Design the ring that closes the front of a robot arm's last joint and ties it to the wrist. Datum: the joint's axis; the rotating tool flange, Ø58, starts at z = 1.

At z = −9 lie two faces: the gear housing, with eight M3 threads on Ø63 from 0°, and the wrist casting, with eight on Ø79 from 22.5°. All take M3 x 12 screws and want 6.5 mm of grip. The main bearing's outer ring, Ø55, is shimmed to stand 2.03 mm proud of the housing and must be held down by its rim, outside Ø48. A 42 x 52 x 4 shaft seal runs on the Ø42 output.

A light ring with a Ø88.2 bore slides over the outside and is glued on. Behind it goes an LED strip 4 mm wide and 1 mm thick, whose lead leaves the wrist 39.5 mm from the axis at −45°.

The joint's peak torque is 49 Nm. Wiped with disinfectant; 120 a year.

Nearly every face here is round and has to be concentric, so it is a turned part, from 6061 tube, then milled, drilled and anodised.

It is Ø88 and 9 mm thick. From the back, a Ø55 seat 2 mm deep takes the bearing, and a land in to Ø48 presses on its outer ring, which stands 0.03 mm higher than the seat is deep, so that the screws nip it. From the front, a Ø52 bore 4.5 mm deep takes the seal.

Counterbores 3.5 mm deep sink the M3 heads below the face and leave 5.5 mm under them, which gives the 6.5 mm of grip. At 49 Nm each inner screw's share is only 49 / 0.0315 / 8 = 194 N. The inner screws sit in pockets of 8 x 12 mm. A wipe doesn't reach the bottom of these pockets and of the outer counterbores, 3.5 mm down, so dirt and disinfectant would stay round the screws. So once the screws are tight, and before the tool flange goes on, all sixteen are filled flush with silicone sealant. It is a neutral-cure one, as the acid from the common kind rusts steel screws, and it has to be picked out before a screw can be undone.

A groove 4.3 mm wide and 1.2 mm deep in the rim keeps the LED strip 0.2 mm below the surface, so the light ring slides over it. In a groove no wider than itself, the strip could jam or stand up at one edge. The 0.3 mm of play is added toward the back, where a lip of 0.7 mm remains. A slot from the back leads its wires into the groove.

CAD program (build123d, mm):

```python
"""Tool ring. The J7 flange, with a groove for the LED strip."""

from build123d import *

HEAD = {2: 3.8, 3: 5.5, 4: 7, 5: 8.5}
CLEAR = {3: 3.4, 4: 4.5, 5: 5.5}
COUNTERBORE = {3: 6, 4: 7.5, 5: 9}
EDGE, LEAD_IN = 0.3, 0.5  # chamfers
RETAINED = 0.02
JOINT_SIZES = dict(
    tag=("small", "medium", "large"),
    flange_d=(88, 113, 148), flange_t=(9, 13, 13),
    screw=(3, 4, 5), screw_l=(12, 16, 20), mount_pcd=(79, 103, 136), clamp_pcd=(63, 87.5, 112),
    pilot_d=(71, 95, 124), lug_h=(12, 15, 18), lug_w=(8, 10, 12), gear_d=(64, 89, 115), cup_room_d=(46, 66, 85),
    hub_d=(42, 60, 80), spigot_d=(24, 36, 50), hub_pcd=(35, 50, 68), link_wall=(7.5, 10, 12), dowel_l=(8, 10, 12),
    seal_od=(52, 75, 100), seal_w=(4, 8, 8), seal_g=(5, 22, 50),  # output seal, a slim section
    roller_d=(30, 50, 70), roller_od=(55, 80, 100), roller_w=(10, 13, 13), roller_pcd=(42.1, 64.3, 84.2),  # crossed roller bearing
    roller=(3.8, 4.9, 4.9), roller_kn=(8.36, 20.9, 27.7), roller_g=((71, 49), (157, 113), (200, 150)),
    inner_land=(36, 57, 78), outer_land=(48, 72, 92), clamp_t=(4, 5, 6),  # what clamps its rings
    gear=(17, 25, 32), ratio=(120, 160, 160), gear_nm=(31, 87, 178), gear_g=((75, 30, 45), (210, 84, 120), (445, 178, 250)),  # strain wave cup set
    spline_od=(60, 85, 110), spline_w=(6.5, 10, 14), spline_pcd=(54, 75, 100), spline_screw_l=(16, 25, 30), short_screw_l=(12, 20, 25), cup_l=(21.4, 21.8, 23.8),
    boss_d=(27, 40, 52), boss_t=(3.5, 5.5, 7), boss_pcd=(19, 30, 40), boss_screws=(6, 8, 8), nose_d=(13, 20, 26), boss_screw_l=(8, 12, 16),
    mouth_z=(-8, -18, -16), grommet_d=(14, 18, 22),  # the floor of the output hub's hollow, and the seats of guide bush and grommet
    tube_d=(10, 14, 20), shaft_d=(15, 20, 25), input_seal_d=(20, 26, 30), input_seal_od=(28, 34, 40),
    v_ring_h=(3, 3, 4), v_ring_w=(4.5, 4.5, 6), head_d=(20, 24, 33),  # V-ring VA 10, 14 or 20: its section and fitted width, and the shaft's head, on which its lip runs
    ball=("6802", "6804", "6805"), ball_od=(24, 32, 37), ball_w=(5, 7, 7),
    nut_d=(21, 28, 35), wave_bore=(20, 26.4, 30.6), wave_t=(0.3, 0.4, 0.4), wave_free=(2.8, 3, 3.7), wave_n=(30, 50, 55), wave_g=(0.3, 0.744, 1),  # the shaft's lock nut, the rear bearing's wave washer
    cage_od=(58, 80, 100), cage_id=(49, 68, 92), window_d=(32, 40, 50), window_r=(38, 50.5, 65), ring_d=(67, 88, 110), ring_pcd=(61.5, 82, 102), ring_screw=(3, 3, 4),
    brake_d=(46, 64, 76), brake_pcd=(38, 55, 67), spring_l=(15, 18, 22), spring_screw_l=(18, 20, 25), magnet_l=(10, 11, 14),
    spring_nm=(0.5, 1.2, 2.4), magnet_nm=(0.4, 1.2, 2.4), spring_g=((105, 14), (250, 26), (420, 38)), magnet_g=((39, 13), (90, 28), (178, 47)),
    stator_od=(50, 70, 85), stack=(8, 10, 23), motor_l=(16, 20, 34), gap_d=(35, 51, 63), rotor_bore=(26, 40, 51), rim=(1.6, 2, 2.2),
    motor_nm=(0.25, 0.75, 2.4), phase_lead=(1.3, 1.8, 2.2), motor_g=((40, 43, 33, 2), (89, 103, 72, 3), (291, 170, 191, 4)),
    magnet_ring_d=(20, 36, 44), carrier_bore=(43, 66, 81), tail=("6701", "6703", "6705"), tail_d=(12, 17, 25), tail_od=(18, 23, 32), tail_g=((2, 1), (3, 1.5), (5, 2.5)),  # the output's encoder and its bearing
    card_d=(67, 78, 100), plug_x=(15, 20, 25), plug_y=(25, 27, 40),  # mouths of the harness sockets on the card
    rated=(17.5, 78, 178), peak=(49, 160, 330), speed=(180, 120, 60),  # at the output, N m and degrees a second
)
MOUNT_START = 22.5
SHOULDER_T = 2
MOTOR_WALL = 2.5
GENERATOR_HUB = 6
THIN_WALL = 1
BRAKE_SHIM = 0.5  # a keyed shim before the magnet brake's armature, picked in steps of 0.05 for an air gap of 0.2
FOIL_T = 0.2  # friction foils on both faces of the output hub
WAVE_H = 1.6
DISC_SPIGOT = 1
CUP_STAND = 1
MOUTH_WALL = 3
GROMMET_T = 3
KEY_L = 10
BRAKE_KEY_L = 20
DISC_T = 1.5
MAGNET_RING_W = 3.5
MAGNET_RING_T = 3
READER_W = 5.5
READER_GAP = 0.5
ENCODER_COLLAR = 5
TAIL_W = 4
CARRIER_EAR = 4
SPACER_L = 6  # length of the hexagon, the height that it gives
BOARD_T = 1.6


class Joint:
    """One column of JOINT_SIZES, and the levels that follow from it."""

    def __init__(self, column):
        size = lambda name: JOINT_SIZES[name][column]
        self.flange_d, self.flange_t, self.screw, self.screw_l = size("flange_d"), size("flange_t"), size("screw"), size("screw_l")
        self.mount_pcd, self.clamp_pcd, self.hub_pcd = size("mount_pcd"), size("clamp_pcd"), size("hub_pcd")
        self.seal_od, self.seal_w, self.outer_land = size("seal_od"), size("seal_w"), size("outer_land")
        self.roller_od, self.roller_w, self.clamp_t = size("roller_od"), size("roller_w"), size("clamp_t")
        self.spigot_d, self.link_wall, self.mouth_z = size("spigot_d"), size("link_wall"), size("mouth_z")
        self.gear, self.cup_l, self.spline_w = size("gear"), size("cup_l"), size("spline_w")
        self.spline_screw_l, self.short_screw_l = size("spline_screw_l"), size("short_screw_l")
        self.boss_t, self.boss_screw_l = size("boss_t"), size("boss_screw_l")
        self.tube_d, self.shaft_d, self.ball_od, self.ball_w = size("tube_d"), size("shaft_d"), size("ball_od"), size("ball_w")
        self.spring_l, self.spring_screw_l, self.magnet_l = size("spring_l"), size("spring_screw_l"), size("magnet_l")
        self.stator_od, self.stack, self.motor_l = size("stator_od"), size("stack"), size("motor_l")
        self.gap_d, self.rotor_bore, self.magnet_ring_d = size("gap_d"), size("rotor_bore"), size("magnet_ring_d")
        self.z_roller = 2 - self.flange_t
        self.z_hub_back = self.z_roller - self.roller_w
        self.z_clamp = self.z_hub_back - self.clamp_t
        self.z_hub_end = self.z_clamp - CUP_STAND
        self.z_cup = self.z_hub_end - FOIL_T
        self.z_boss = self.z_cup - self.boss_t
        self.z_nose = self.z_boss + LEAD_IN
        self.z_hub_grommet = self.mouth_z - GROMMET_T
        self.z_tube = self.z_hub_grommet - THIN_WALL
        self.z_spline = self.z_cup - self.cup_l
        self.z_spline_back = self.z_spline - self.spline_w
        self.z_split = self.z_spline - self.spline_w / 2
        self.z_window = self.z_spline_back - self.screw - 1
        self.z_front_ball = self.z_spline_back - GENERATOR_HUB
        self.z_floor = self.z_front_ball - self.ball_w - SHOULDER_T
        self.z_magnet = self.z_floor - self.spring_l - 1
        self.z_brake_hub = self.z_magnet + BRAKE_SHIM
        self.z_wall = self.z_magnet - self.magnet_l
        self.z_ring = self.z_wall - SHOULDER_T
        self.z_wall_back = self.z_ring - self.ball_w
        self.z_stack = self.z_wall_back - 1.5 - (self.motor_l - self.stack) / 2
        self.z_disc = self.z_stack - self.stack - 2
        self.z_disc_back = self.z_disc - DISC_T
        self.z_nut = self.z_disc - DISC_SPIGOT
        self.z_thread = self.z_nut - EDGE
        self.z_shaft_end = self.z_disc_back - 3
        self.z_shim = self.z_ring + WAVE_H
        self.z_motor_back = self.z_wall_back - 1.5 - self.motor_l
        self.z_collar = self.z_motor_back - 2
        self.z_magnet_ring = self.z_shaft_end - 1
        self.z_set_screw = self.z_magnet_ring - MAGNET_RING_W - ENCODER_COLLAR / 2
        self.z_plate = self.z_set_screw - ENCODER_COLLAR / 2 - 0.5
        self.z_tail = self.z_plate - TAIL_W
        self.z_tube_end = self.z_tail + THIN_WALL
        self.z_tail_grommet = self.z_tail - 0.5 - THIN_WALL - GROMMET_T
        self.z_card = self.z_tail - SPACER_L
        self.z_monitor = self.z_card - BOARD_T - SPACER_L
        self.z_bridge = self.z_collar - CARRIER_EAR / 2
        self.keys = ((self.z_spline - GENERATOR_HUB, KEY_L), (self.z_magnet, BRAKE_KEY_L), (self.z_stack - self.stack / 2, KEY_L))  # middle and length
        self.mouth_d = self.spigot_d - 2 * MOUTH_WALL  # of the output hub, where the harness leaves it
        self.tube_bore = self.tube_d - 2 * THIN_WALL
        self.pitch_d = self.gear * 2.54  # the gear's size is its pitch circle in tenths of an inch
        self.spacer_d = self.shaft_d + 2.5  # what may touch a ball bearing's inner ring
        self.brake_hub_d = self.shaft_d + 6  # of the spring brake's disc, and of the shim behind it
        self.ball_seat = self.ball_od + RETAINED
        self.motor_d = self.stator_od + 2 * MOTOR_WALL
        self.flat = self.motor_d / 2 + 0.3
        self.disc_d, self.disc_bore, self.magnet_ring_bore = self.gap_d - 2, self.rotor_bore - 4, self.magnet_ring_d - 2 * MAGNET_RING_T
        self.optical_r, self.magnetic_r = self.disc_d / 2 - 2.3, self.magnet_ring_d / 2 + READER_GAP + READER_W / 2
        self.lead_r = self.stator_od / 2 - 5.5
        self.terminal_r, self.notch_r = self.lead_r - 1, self.lead_r + 7  # of the motor's terminal on the card, and of the notch before it
        self.pad_r = (self.hub_pcd + HEAD[self.screw] + 1) / 2  # of the face under the heads of the hub's screws
        self.sink = self.screw + 0.5  # depth of the flange's counterbores
        self.pocket_d, self.pocket_depth = HEAD[self.screw] + 0.4, self.screw + 0.2  # in the cage, over the heads of the short spline screws
        self.flange_grip = self.screw_l - self.flange_t + self.sink  # how far each screw goes into its thread
        self.hub_grip = self.screw_l - self.link_wall - FOIL_T
        self.boss_grip = self.boss_screw_l - self.boss_t - FOIL_T
        self.spline_grip = max(self.spline_screw_l - (self.z_spline - self.z_window), self.short_screw_l - self.spline_w)
        self.brake_grip = self.spring_screw_l - self.spring_l + 3


SMALL, MEDIUM, LARGE = (Joint(column) for column in range(3))
TOOL_WINDOW, TOOL_WINDOW_R = (8, 12), 2  # pockets round the tool-end ring's inner screws
STRIP_W = 4
STRIP_PLAY = 0.3  # the groove is this much wider than the strip
STRIP_T = 1.2
STRIP_Z = -4
LIGHT_LEAD_R = 39.5
LIGHT_LEAD_ANGLE = -45


def broken(corners, edge=EDGE):
    """The (radius, z) corners of a turned section, with its square outside edges chamfered. A third number is that corner's own chamfer."""
    points = [Vector(c[0], c[1]) for c in corners]
    around = list(zip(points[-1:] + points[:-1], points, points[1:] + points[:1]))
    sense = sum(p.cross(after).Z for _, p, after in around)
    outline = []
    for corner, (before, p, after) in zip(corners, around):
        size, back, ahead = corner[2] if len(corner) > 2 else edge, (before - p).normalized(), (after - p).normalized()
        square = p.X and size and abs(back.dot(ahead)) < 1e-6 and ahead.cross(back).Z * sense > 0
        outline += [p + back * size, p + ahead * size] if square else [p]
    return [(p.X, p.Y) for p in outline]


def section(corners, edge=EDGE, at=Plane.XY):
    """The sketch of a turned section about the z of that plane."""
    side = Plane(at.origin, x_dir=at.x_dir, z_dir=-at.y_dir)
    return Face(Wire.make_polygon([side.from_local_coords(p) for p in broken(corners, edge)]))


def circle(pcd, count, start=0, z=0, back=False):
    """Places on a screw circle at that z. Holes and screws go in toward -z, or from the back toward +z."""
    return [Rot(0, 0, start + 360 * k / count) * Pos(pcd / 2, 0, z) * Rot(180 * back, 0, 0) for k in range(count)]


LIGHT_LEAD = circle(2 * LIGHT_LEAD_R, 1, LIGHT_LEAD_ANGLE, -SMALL.flange_t)[0]


def tool_ring_section():
    front, _, *rest = flange_section(SMALL)
    r, back = SMALL.flange_d / 2, STRIP_Z - STRIP_W - STRIP_PLAY
    return [front, (r, 0, 1), (r, STRIP_Z, 0), (r - STRIP_T, STRIP_Z), (r - STRIP_T, back), (r, back, 0), *rest]


def tool_window_spots():
    return circle(SMALL.clamp_pcd + 2, 8)


def flange_section(j):
    seal_back = -j.seal_w - LEAD_IN
    return [(j.seal_od / 2, 0, LEAD_IN), (j.flange_d / 2, 0, LEAD_IN), (j.flange_d / 2, -j.flange_t), (j.roller_od / 2, -j.flange_t, LEAD_IN),
            (j.roller_od / 2, j.z_roller), (j.outer_land / 2, j.z_roller), (j.outer_land / 2, seal_back), (j.seal_od / 2, seal_back)]


j = SMALL
with BuildPart() as flange:
    revolve(section(tool_ring_section()), Axis.Z)
    with BuildSketch():
        with Locations(*tool_window_spots()):
            RectangleRounded(*TOOL_WINDOW, TOOL_WINDOW_R)
    extrude(amount=-j.sink, mode=Mode.SUBTRACT)
    with Locations(*circle(j.mount_pcd, 8, MOUNT_START), *circle(j.clamp_pcd, 8)):
        CounterBoreHole(CLEAR[j.screw] / 2, COUNTERBORE[j.screw] / 2, j.sink)  # these and the pockets are filled with silicone once the screws are tight
    with BuildSketch(Plane(LIGHT_LEAD)):  # the way for the strip's lead
        SlotCenterPoint((3, 0), (0, 0), 4)
    extrude(amount=STRIP_W, mode=Mode.SUBTRACT)

result = flange.part
```
